Fan and sensor leads pass from the 400 V chamber of a transfer switch up to its control board. The fitter reaches through an opening in the steel shelf between them and draws the leads up. This part then closes the opening round the leads.

Positions are in mm from the opening's middle, x to the right, y to the rear.

- The opening is 80 wide in x and 88 long in y.
- M4 threads in the shelf lie at y ±51.5, reached from above.
- Two bundles, 6.4 and 4.8 thick, rise at x −27, y −30 and y 30, and then turn right towards the board.
- Their insulation must not rub on metal, and a tug from below must not reach the plugs.
- A bend in the shelf begins 46 to the left. The board's edge is 49 to the right.

One is needed in each unit, 1,000 a year.

The opening must pass a hand, but the leads need only two small holes. A loose flat plate gives both: it is threaded over the leads once they are up, then held by two M4 screws.

The plate measures 88 × 116 mm. That overlaps the opening by 4 mm at the sides, where the shelf's bend and the board leave little room, and by 14 mm at the ends, where the screws are.

Each bundle has an 18 mm hole for a rubber grommet, which keeps the wires off the cut edge. A 4.8 mm hole 43 mm to the right of each takes a snap-in tie mount. The bundle is tied there, so a tug ends at the tie and not at the plug.

Galvanised steel 1.5 mm thick suits the grip of both snap-in parts. The plate is laser cut, with no bend, and brushed, because bare fingers and wires pass over its edges.

The model, in CadQuery:

```python
"""Gland plate. Closes the hand hole through which the fan and sensor leads are drawn up."""

import cadquery as cq

SIDES = (-1, 1)
CLEAR = {2.5: 2.9, 3: 3.4, 4: 4.5, 5: 5.5, 6: 6.6, 8: 8.4, 10: 11, 12: 13.5}
GROMMET_HOLE = 18
T = 1.5  # sheet; its cut edges are brushed, and drawn square
GLAND_AT = (-164, 80)
GLAND_SIZE = (88, 116)
GLAND_SCREW_Y = 51.5
RISER_X, RISER_Y = -191, (50, 110)  # fan and sensor leads rise through the gland plate
MOUNT_HOLE = 4.8
GLAND_TIE_X = -148

GLAND_SCREWS = [(0, s * GLAND_SCREW_Y) for s in SIDES]
GLAND_GROMMETS = [(RISER_X - GLAND_AT[0], y - GLAND_AT[1]) for y in RISER_Y]
GLAND_MOUNTS = [(GLAND_TIE_X - GLAND_AT[0], y - GLAND_AT[1]) for y in RISER_Y]

plate = (
    cq.Workplane("XY")
    .rect(*GLAND_SIZE)
    .extrude(T)
    .edges("|Z")
    .fillet(4)
    .faces(">Z")
    .workplane(origin=(0, 0, T))
    .pushPoints(GLAND_SCREWS)
    .hole(CLEAR[4])
    .pushPoints(GLAND_GROMMETS)
    .hole(GROMMET_HOLE)
    .pushPoints(GLAND_MOUNTS)
    .hole(MOUNT_HOLE)
)

result = plate
```
